- A fixed wall that divides a round air chamber between its two ports. Make 1,200 a year.
- Origin: shaft axis at the chamber's mid-height; x runs along the wall.
- It fills the space from a turning hub of 6.4 mm diameter to the chamber wall of 16 mm diameter, and between ends at ±4.5. The floor's outer corner has radius 1.
- It must not touch the hub. A nitrile frame seal, 1 mm wide and 1 mm deep in section, goes round all four edges and needs 0.15 squeeze.
- Two 2 mm steel pins, at x 4.9 and y ±2.3, run through the full height.
- The ports are 1 mm bores through the chamber wall, at ±25° from x and at z −4. They must stay open.
- Load: 0.6 MPa on either face, 26 N, reversing up to 360 times a minute.
- Greased, dry air.

The load is light, but the shape has a groove all round and two long holes. Moulding gives these in one shot, and acetal bears the grease and holds its size.

The wall is 4 mm wide at its middle, with 1° of draft both ways from the parting there. It keeps 0.2 mm clear of hub, chamber wall and ends, so only the seal touches them.

The groove is 1.4 mm wide and its floor lies 0.85 mm from the surfaces to be sealed, which squeezes the 1 mm seal by 0.15 mm. That leaves a web between two cheeks.

Each cheek swells into a 3.8 mm boss round its pin. The boss faces a port but ends 0.7 mm short of the chamber wall, so the air gets past. The 2.04 mm holes are a push fit and bear over 8.6 mm of height. Even if one pin took all 26 N, the pressure would be 26 / (2 × 8.6) = 1.5 MPa.

CAD program (FreeCAD, mm):

```python
"""Stopper. Fixed wall between the ports: two cheeks on a web, with a groove all round for its seal. Each cheek bears on a steel pin over its whole height."""

import math

import FreeCAD as App
import Part
from FreeCAD import Vector

LEAD_IN = 0.3
EDGE = 0.2
SLIP = 0.02  # added twice to the pin's diameter, for its hole
CHAMBER_D = 16
CHAMBER_H = 9
CHAMBER_CORNER = 1
DOWEL_D = 2
HUB_D = 6.4
STOPPER_W, STOPPER_PLAY, STOPPER_GROOVE, STOPPER_CORD, DRAFT = 4, 0.2, 1.4, 1, 1
STOPPER_SQUEEZE = 0.15
STOPPER_PIN_X = 4.9
STOPPER_PIN_Y = 2.3
STOPPER_BOSS_D, STOPPER_HOLE = 3.8, DOWEL_D + 2 * SLIP  # a push fit


def rim(shape, d, z):
    """The round edges of that diameter at that height."""
    rounds = [e for e in shape.Edges if isinstance(e.Curve, Part.Circle)]
    return [e for e in rounds if abs(e.Curve.Radius - d / 2) < 1e-4 and abs(e.Curve.Center.z - z) < 1e-4]


def chamber_section(inset, inner):
    """The chamber's section about its middle, from radius inner outward, less inset at the wall and both ends. Only the floor's corner is round."""
    outer = CHAMBER_D / 2 - inset
    top = CHAMBER_H / 2 - inset
    r = max(CHAMBER_CORNER - inset, LEAD_IN)
    a = Vector(inner, 0, -top)
    b = Vector(outer - r, 0, -top)
    mid = Vector(outer - r + r * math.sqrt(0.5), 0, -top + r - r * math.sqrt(0.5))
    c = Vector(outer, 0, -top + r)
    d = Vector(outer, 0, top)
    e = Vector(inner, 0, top)
    edges = [
        Part.LineSegment(a, b).toShape(),
        Part.Arc(b, mid, c).toShape(),
        Part.LineSegment(c, d).toShape(),
        Part.LineSegment(d, e).toShape(),
        Part.LineSegment(e, a).toShape(),
    ]
    return Part.Face(Part.Wire(edges))


def wall_outline(inset, z):
    """The wall's rectangle at a height, less inset on all sides."""
    x0, x1 = HUB_D / 2 + inset, HUB_D / 2 + CHAMBER_D / 2 - inset
    y = STOPPER_W / 2 - inset
    return Part.makePolygon([Vector(x0, -y, z), Vector(x1, -y, z), Vector(x1, y, z), Vector(x0, y, z), Vector(x0, -y, z)])


STOPPER_PINS = [(STOPPER_PIN_X, side * STOPPER_PIN_Y) for side in (1, -1)]

half = CHAMBER_H / 2 - STOPPER_PLAY
groove_floor = STOPPER_CORD - STOPPER_SQUEEZE

# The wall and its bosses, drafted both ways from mid-height
reach = CHAMBER_H / 2
draft = reach * math.tan(math.radians(DRAFT))
stopper = Part.makeLoft([wall_outline(draft, -reach), wall_outline(0, 0), wall_outline(draft, reach)], True, True)
bosses = []
for x, y in STOPPER_PINS:
    bosses.append(Part.makeCone(STOPPER_BOSS_D / 2 - draft, STOPPER_BOSS_D / 2, reach, Vector(x, y, -reach)))
    bosses.append(Part.makeCone(STOPPER_BOSS_D / 2, STOPPER_BOSS_D / 2 - draft, reach, Vector(x, y, 0)))
stopper = stopper.multiFuse(bosses).removeSplitter()

chamber = chamber_section(STOPPER_PLAY, HUB_D / 2 + STOPPER_PLAY).revolve(Vector(0, 0, 0), Vector(0, 0, 1), 360)
stopper = stopper.common(chamber).removeSplitter()

# The groove, and the web at its floor
stopper = stopper.cut(Part.makeBox(2 * CHAMBER_D, STOPPER_GROOVE, CHAMBER_H, Vector(-CHAMBER_D, -STOPPER_GROOVE / 2, -CHAMBER_H / 2)))
section = chamber_section(groove_floor, HUB_D / 2 + groove_floor)
section.translate(Vector(0, -STOPPER_GROOVE / 2, 0))
stopper = stopper.fuse(section.extrude(Vector(0, STOPPER_GROOVE, 0))).removeSplitter()
web = [
    e
    for e in stopper.Edges
    if abs(abs(e.CenterOfMass.y) - STOPPER_GROOVE / 2) < 1e-4
    and abs(e.CenterOfMass.z) < CHAMBER_H / 2 - groove_floor + 1e-3
    and HUB_D / 2 + LEAD_IN < e.CenterOfMass.x < CHAMBER_D / 2 - LEAD_IN
]
stopper = stopper.makeFillet(EDGE, web)

for x, y in STOPPER_PINS:
    stopper = stopper.cut(Part.makeCylinder(STOPPER_HOLE / 2, 2 * half, Vector(x, y, -half)))
stopper = stopper.makeChamfer(EDGE, rim(stopper, STOPPER_HOLE, -half))

result = stopper
Part.show(result)
```
